A screw turns at up to 200 rpm inside a small actuator, and this part turns that motion into a straight push or pull on a plastic rod.

Requirements:
- Screw: trapezoidal, 3 mm outside, 1.8 mm root, three starts, 1 mm pitch, 3 mm lead, 30° thread angle, stainless steel, greased.
- Axial play on the thread about 0.05 mm.
- It sits in the rod's rear end, which is 5 mm long and reaches 3.08 mm below the screw's axis. Leave at least 0.8 mm of plastic in front, behind and below.
- Passes 50 N both ways, 110 N when stalled, and resists 72 mN·m without turning in the rod.
- Works from -10 to +50 °C.
- Quantity: 20,000 a year.

Brass C360 runs well on greased stainless steel and cuts cleanly, so the nut is sawn from square bar, drilled and tapped with a three-start tap. The bar's own flats stop it turning in the rod, so no key or pin is needed.

It is 4.5 mm square and 3.3 mm long, which leaves 0.85 mm of plastic at each end. The bore is 2 mm. The thread bears on π/4 × (3² - 2²) = 3.9 mm² per pitch, or 13 mm² over 3.3 pitches, so a stall gives 8.5 MPa and the rated load under 4 MPa.

The grooves are cut to 3.1 mm, clear of the screw's crests, so that the flanks carry the load. That leaves 0.70 mm of brass at the middle of each flat. This is the nut's thinnest wall.

The model, in build123d:

```python
"""Drive nut. A square nut that is pressed into the slider's pocket"""

import math
from build123d import *

SLIDER_X, SLIDER_L = 9.7, 5
LEAD_D = 3
LEAD_PITCH = 1
STARTS = 3
THREAD_ANGLE = 30
FLANK_PLAY = 0.05
LEAD = STARTS * LEAD_PITCH
NUT_AF = 4.5
NUT_L = 3.3
NUT_BORE = LEAD_D - LEAD_PITCH
NUT_MAJOR = 3.1
NUT_X = SLIDER_X + (SLIDER_L - NUT_L) / 2
BEARING_X = 1.05
BEARING_W = 2.5
PLATE_T, GEAR_CLEAR, OUT_GEAR_W = 0.8, 0.15, 1.5
REAR_PLATE_X = BEARING_X + BEARING_W + 0.1
SHOULDER_X = REAR_PLATE_X + PLATE_T + GEAR_CLEAR + OUT_GEAR_W
NUT_PHASE = (SHOULDER_X - NUT_X + LEAD_PITCH / 2) % LEAD_PITCH  # the nut's grooves face the screw's ridges


def helical_grooves(bottom, top, z0, z1):
    """Trapezoidal grooves from the diameter of their bottom to that of their open top. One of them crosses +x at each whole pitch from z = 0."""
    pitch_d, widens = LEAD_D - LEAD_PITCH / 2, math.copysign(math.tan(math.radians(THREAD_ANGLE / 2)), top - bottom)
    low, high = (((LEAD_PITCH + FLANK_PLAY) / 2 + (d - pitch_d) * widens) / 2 for d in (bottom, top))
    with BuildPart() as turn:
        with BuildLine() as way:
            Helix(LEAD, LEAD, pitch_d / 2)
        with BuildSketch(Plane.XZ):
            with BuildLine():
                Polyline((bottom / 2, -low), (top / 2, -high), (top / 2, high), (bottom / 2, low), close=True)
            make_face()
        sweep(path=way.line, is_frenet=True)
    return [Pos(0, 0, k * LEAD_PITCH) * turn.part for k in range(math.floor((z0 - LEAD) / LEAD_PITCH), math.ceil(z1 / LEAD_PITCH) + 1)]


with BuildPart() as nut:
    Box(NUT_AF, NUT_AF, NUT_L, align=(Align.CENTER, Align.CENTER, Align.MIN))
    Cylinder(NUT_BORE / 2, 3 * NUT_L, mode=Mode.SUBTRACT)
    for groove in helical_grooves(NUT_MAJOR, NUT_BORE - 0.4, -LEAD_PITCH, NUT_L):
        add(Pos(0, 0, NUT_PHASE) * groove, mode=Mode.SUBTRACT)

result = nut.part
```
